On a tracked manipulator, nine shafts and pivots each need their outer part kept from sliding off the end.

- The shaft ends are 20 or 30 mm in diameter. Each has an M8 thread on its axis, at least 18 mm deep.
- The parts to be held have bores of 20 or 30 mm, the larger ones with an 8 mm keyway. The widest bore mouth, with its chamfer, measures 31 mm.
- At four places the held part turns, and the shaft stands 0.5 mm proud of it. Elsewhere the shaft ends up to 1 mm below the held part's face.
- Sideways scrubbing of the tracks pushes outward with about 0.5 kN at one place.
- At another, a 30 mm shaft carries the gripper in taper roller bearings, and only this part keeps it from pulling out. With 80 kg in the jaws the push outward is about 2 kN.
- Four of the places are at the vehicle's widest point. Nothing may stand out more than 8 mm there or catch on debris.
- It works in water and mud, and comes off for service.
- Nine are needed, all alike if possible.

One disc can serve both shaft sizes if it covers the larger bore. I make it 34 mm across. With a 0.8 mm chamfer its flat is 32.4 mm wide, which leaves a ring of 0.7 mm around the 31 mm bore mouth. That is narrow, but less the keyway its area is still about 64 mm², so 0.5 kN adds only 8 MPa to the screw's clamping pressure, and the gripper's 2 kN at most 31 MPa.

An M8 countersunk screw holds it, so no head stands out to catch. The 90° seat is 18 mm wide at the face and runs down to a 9 mm hole, which takes 4.5 mm of depth. A thickness of 5 mm holds all of it and stays under the 8 mm limit.

The screw must not be tightened fully. Where the shaft ends below the face, the disc spans the bore, with about 9 mm from the screw's head to the ring that it rests on. An M8's usual 25 N m pulls with about 16 kN. That bends the disc with 16 kN x 9 mm / π = 46 N m, and on its section modulus of about 75 mm³ this makes 600 MPa, twice the yield of C45. So the screws are set to 10 N m, with thread-locker. That gives about 6 kN, three times the gripper's pull, with 240 MPa in the disc and 100 MPa on the ring.

It is turned from C45 bar, with both rims chamfered, and zinc plated against the water.

The part in CadQuery (millimetres):

```python
"""Pin cap."""

import cadquery as cq

CLEAR = {3: 3.4, 4: 4.5, 5: 5.5, 6: 6.6, 8: 9, 10: 11, 12: 13.5, 16: 17.5}
CAP_D = 34
CAP_T = 5


def countersunk(body, size, points):
    """Seats for ISO 10642 heads."""
    return body.faces(">Z").workplane().pushPoints(points).cskHole(CLEAR[size], 2 * 1.125 * size, 90)


part = cq.Workplane("XY").circle(CAP_D / 2).extrude(CAP_T).faces("|Z").edges().chamfer(0.8)
part = countersunk(part, 8, [(0, 0)])

result = part
```
